Where the flat lead leaves our aluminium servo case, it needs protection from the metal edge and relief from pulls, so that tugs don't reach the soldered joints. The lead is three 1.3 mm cores side by side, 3.9 x 1.3 mm.

It passes through the seam between two case halves. Each half has a notch 4.7 mm wide and 1.6 mm deep, so the closed opening is 4.7 x 3.2 mm, centred on the seam. The end wall is 2.2 mm thick in the middle, and its inner side is hollow to a 4.4 mm radius. Inside, stay within 4 mm of the wall's outer face and 3 mm of the seam. Outside, the case is 10 mm wide, and 2 mm of projection is allowed. Some gear grease may reach the part. The lead is bonded in before closing. Make 3,000 a year. Service is from -10 to 65 °C.

The seam lets a one-piece rubber part be laid in and trapped, with no fastener. NBR stands the grease. It is compression moulded, parted along the lead, and a side core forms the slot.

The neck fills the notch's 4.7 mm width but is 3.6 mm high for a 3.2 mm opening. Closing the case squeezes it by 0.4 mm onto the lead, whose slot is the lead's own 3.9 x 1.3 mm.

Two shoulders hold it lengthwise. Outside is a round flange, 8 mm across and 1.5 mm thick, within the case's width. Inside is a lip 4.8 mm high, so it overlaps the wall by 0.8 mm above and below the notch and takes the pull. Its face follows the hollow of the wall. The slot's outer mouth is rounded to 0.6 mm, so the lead doesn't bend over a sharp edge.

CAD program (CadQuery, mm):

```python
"""Grommet. Z = 0 lies in the seam between the case halves; the end wall's outer face is at X = -15, with the outside toward -X."""

import cadquery as cq

LENGTH = 30
ROOM_W = 8.8  # the hollow inside the case
OUTPUT_X = -8.4
CORE_D = 1.3
GROMMET_D = 8
GROMMET_T = 1.5
GROMMET_EDGE_R = 0.6
NOTCH_W = 4.7
NOTCH_H = 3.2
SQUEEZE = 0.4  # the case halves press the neck onto the lead
LIP_W = 3.2
LIP_H = 4.8
LIP_X = -11.8

# The round-ended room that runs through the case
room = (
    cq.Workplane("XY")
    .slot2D(-2 * OUTPUT_X + ROOM_W, ROOM_W)
    .extrude(LIP_H / 2, both=True)
)

# The way of the flat lead through the grommet, across X
lead_slot = cq.Workplane("YZ").slot2D(3 * CORE_D, CORE_D).extrude(LENGTH, both=True)

# Neck in the notch, and a lip behind the end wall
end_wall = cq.Workplane("XY", origin=(-LENGTH / 2, 0, 0))
neck = end_wall.box(
    LIP_X + LENGTH / 2, NOTCH_W, NOTCH_H + SQUEEZE, centered=(False, True, True)
)
lip = end_wall.box(
    LIP_X + LENGTH / 2, LIP_W, LIP_H, centered=(False, True, True)
).intersect(room)

grommet = (
    cq.Workplane("YZ", origin=(-LENGTH / 2, 0, 0))
    .circle(GROMMET_D / 2)
    .extrude(-GROMMET_T)
    .union(neck)
    .union(lip)
    .cut(lead_slot)
    .faces("<X")
    .edges()
    .fillet(GROMMET_EDGE_R)
)

result = grommet
```
